- Smaller gear of an open pair that drives a school racer's axle, at 304 rpm in and 1.5:1 down. It runs dry.
- Datum: the end face of the gearbox spindle, on which the hub bears; distances run outward.
- Mating gear: acetal, 90 teeth, module 0.75, 20 degrees, centres 56.25 mm apart. Its teeth lie from 2.9 to 13.9 mm, taper by 0.6 degrees with the thick end inward, and are thinned by 0.14 mm at mid width.
- Shaft: a 5 mm hexagon stub that ends at 10.3 mm, with a groove 4.8 mm in diameter from 5.3 to 6.2 mm. Nothing outside it can hold the gear on.
- Screw heads on a 30 mm circle reach to 0.05 mm. A road wheel turns beyond 17.4 mm.
- M3 clearance holes on an 8 mm triangular grid, as on all gears of the set.
- Stall torque 1.56 N m. 3,000 a year.

A ratio of 1.5 against 90 teeth gives 60 teeth, 45 mm on the pitch circle. At stall they carry 1.56 / 0.0225 = 69 N. The gear is 11 mm wide and shares 9.1 mm with its mate, so the root stress is about 69 / (9.1 x 0.75 x 0.42) = 24 MPa. Moulded acetal takes that and needs no grease.

The teeth lie whole in one mould half with 0.6 degrees of draft. Their thick end points outward, opposite to the mate's, so the flanks lie parallel.

The rim begins 1 mm from the datum, clear of the screw heads, and the hub ends at 14 mm, clear of the wheel. The hexagon bore is 4.9 mm across flats, so it grips the 5 mm stub. Acetal relaxes in time, and at stall the flanks' draft pushes the gear outward with 69 x tan 0.6 = 0.7 N; but the bore settles into the stub's groove, which keeps the gear on without a collar. Cells between the M3 holes keep the walls thin. Three small pads on the inner side of the web take the gates, so no gate mark spoils the hub's end faces.

The part in build123d (millimetres):

```python
"""Drive gear. z = 0 is the middle of the teeth, 6.5 mm from the datum, and z points outward."""

from math import acos, cos, degrees, hypot, radians, sin, sqrt, tan
from build123d import *

DRAFT = 1
FINE_DRAFT = 0.6
M3_CLEAR = 3.3
ON_FLOOR = (Align.CENTER, Align.CENTER, Align.MIN)
GRID = 8
HEX_TIGHT = 4.9
HUB_D, HUB_W, CELL_WALL = 9, 15, 1
CELL_PITCH = GRID / sqrt(3)
TUBE_D = 5.4
PRESSURE_ANGLE = 20
SPUR_MODULE = 0.75
DRIVE_TEETH = 60
SPUR_W = 11
GEAR_RIM = 2
SPUR_THINNING = 0.14  # of each tooth, in the middle of its width: the pair runs with 0.24 of backlash
DRIVE_HUB_IN, WINDOW_D = 6.5, 10.2  # the hub's reach inward from the middle of the teeth; this gear has no windows
GEAR_GATES, GATE_PAD_AT, GATE_PAD_D = 3, 10.5, 1.4  # the gear is fed through pads on its web, which end level with the hub and turn inside the ring of screw heads
DRIVE_GRID_TURN = 90


def polar(r, angle):
    return r * cos(radians(angle)), r * sin(radians(angle))


def hexagon(across_flats, turn=0, corner=0):
    with BuildSketch() as shape:
        RegularPolygon(across_flats / 2, 6, major_radius=False, rotation=turn)
        if corner:
            fillet(shape.vertices(), corner)
    return shape.sketch


def section(*points):
    """A half section (r, z), to be revolved about z."""
    with BuildSketch(Plane.XZ) as shape:
        with BuildLine():
            Polyline(*points, close=True)
        make_face()
    return shape.sketch


def drafted(sketch, start, end, angle=DRAFT):
    """A flat sketch extruded from z = start to z = end, narrowing by the draft angle on its way."""
    root = Plane((0, 0, start), z_dir=(0, 0, end - start))
    prisms = []
    for face in sketch.faces():
        with BuildPart() as prism:
            extrude(Pos(0, 0, start) * face, abs(end - start), dir=root.z_dir)
            draft(prism.faces().filter_by(lambda wall: abs(wall.normal_at().Z) < 0.5), root, angle)
        prisms.append(prism.part.solid())
    return Part(prisms)


def teeth(module, count, thinned, tip=None, root=None):
    """An involute gear's outline, with a tooth on +x; each tooth is thinned on the pitch circle."""
    pitch = module * count / 2
    base = pitch * cos(radians(PRESSURE_ANGLE))
    tip, root = tip or pitch + module, root or pitch - 1.25 * module
    roll = lambda r: degrees(tan(acos(base / r)) - acos(base / r))
    half = lambda r: 90 / count - degrees(thinned / 2 / pitch) + roll(pitch) - roll(max(r, base))
    foot, step = max(base, root), 360 / count
    at = lambda r, side, tooth=0: polar(r, tooth * step + side * half(r))
    with BuildLine() as tooth:
        for side in (-1, 1):
            ThreePointArc(at(foot, side), at((foot + tip) / 2, side), at(tip, side))
            if root < foot:
                Line(at(root, side), at(foot, side))
        Line(at(tip, -1), at(tip, 1))
        Line(at(root, 1), at(root, -1, 1))
    with BuildSketch() as shape:
        make_face([edge.rotate(Axis.Z, k * step) for k in range(count) for edge in tooth.edges()])
    return shape.sketch


def grid_points(reach, holes):
    """The M3 holes of the triangular grid (one row on the y axis), or the cells between them, out to a radius."""
    span = range(-12, 13)
    spots = [((i + j / 2) * CELL_PITCH, j * GRID / 2) for i in span for j in span if ((i - j) % 3 == 0) == holes]
    return [spot for spot in spots if 1 < hypot(*spot) <= reach + 0.01]


def clear_of(spots, windows):
    return [spot for spot in spots if all(hypot(spot[0] - x, spot[1] - y) > WINDOW_D / 2 for x, y in windows)]


def cells(reach, holes_reach, rim_pockets=(), rim=None, windows=()):
    """Hexagonal cells, and the pockets next to the rim, which repeat mirrored in each sixth."""
    with BuildSketch() as shape:
        if rim_pockets:
            with BuildSketch(mode=Mode.PRIVATE) as sixth:
                for corners in rim_pockets:
                    Polygon(*corners, align=None)
                mirror(about=Plane.YZ)
                Circle(rim, mode=Mode.INTERSECT)
                with Locations(*grid_points(holes_reach, True)):
                    Circle(TUBE_D / 2, mode=Mode.SUBTRACT)
            with PolarLocations(0, 6):
                add(sixth.sketch)
        with Locations(*clear_of(grid_points(reach, False), windows)):
            RegularPolygon((CELL_PITCH - CELL_WALL) / 2, 6, major_radius=False, rotation=30)
        if windows:
            with Locations(*windows):
                Circle(WINDOW_D / 2)
        RegularPolygon(HUB_D / 2 + 0.2, 6, major_radius=False, rotation=30, mode=Mode.SUBTRACT)
    return shape.sketch


def bore_mouth(across_flats):
    return across_flats / sqrt(3) + 0.15


def hex_bore(across_flats, start, end, ends=(1, -1), corner=0):
    """The seat for 5 mm hexagon bar, a corner up, with a lead-in at its ends."""
    mouth, throat = bore_mouth(across_flats), across_flats / 2 - 0.1
    with BuildPart() as bore:
        extrude(Plane.XY.offset(start) * hexagon(across_flats, 30, corner), end - start)
        for z, way in zip((start, end), ends):
            if way:
                revolve(section((0, z), (mouth, z), (throat, z + way * (mouth - throat)), (0, z + way * (mouth - throat))), Axis.Z)
    return bore.part


def gate_pads(turn):
    """They stand where three walls of the web meet, behind holes of the first ring."""
    return [polar(GATE_PAD_AT, turn + 90 + k * 360 / GEAR_GATES) for k in range(GEAR_GATES)]


count = DRIVE_TEETH
holes_reach = 16
cells_reach = 13
rim_pockets = [[(1.2, 21), (1.2, 16), (2.8, 15), (4.6, 14), (6.4, 14), (7.9, 14.6), (11, 20)]]
turn = DRIVE_GRID_TURN
bore = HEX_TIGHT
hub_in = DRIVE_HUB_IN
windows = ()
corner = 0

pitch, grown = SPUR_MODULE * count / 2, SPUR_W / 2 * tan(radians(FINE_DRAFT))
tip, root = pitch + SPUR_MODULE, pitch - 1.25 * SPUR_MODULE
thick_end = teeth(SPUR_MODULE, count, SPUR_THINNING - 2 * grown / cos(radians(PRESSURE_ANGLE)), tip + grown, root + grown)
with BuildPart() as gear:
    add(drafted(thick_end, SPUR_W / 2, -SPUR_W / 2, FINE_DRAFT))
    add(drafted(Rot(0, 0, turn) * cells(cells_reach, holes_reach, rim_pockets, root - GEAR_RIM, windows), SPUR_W / 2, -SPUR_W / 2, FINE_DRAFT), mode=Mode.SUBTRACT)
    with Locations(*[Vector(spot).rotate(Axis.Z, turn) for spot in clear_of(grid_points(holes_reach, True), windows)]):
        Hole(M3_CLEAR / 2)
    with Locations((0, 0, -hub_in)):
        Cylinder(HUB_D / 2 - 0.1, hub_in + HUB_W / 2, align=ON_FLOOR)
    with Locations(*[(x, y, -hub_in) for x, y in gate_pads(turn)]):
        Cylinder(GATE_PAD_D / 2, hub_in - SPUR_W / 2, align=ON_FLOOR)
    add(hex_bore(bore, -hub_in, HUB_W / 2, corner=corner), mode=Mode.SUBTRACT)
    with Locations((0, -HUB_D / 2 + 0.8, HUB_W / 2)):  # the index notch marks a corner of the bore
        Box(1.2, 2.4, 2, mode=Mode.SUBTRACT)

result = gear.part
```
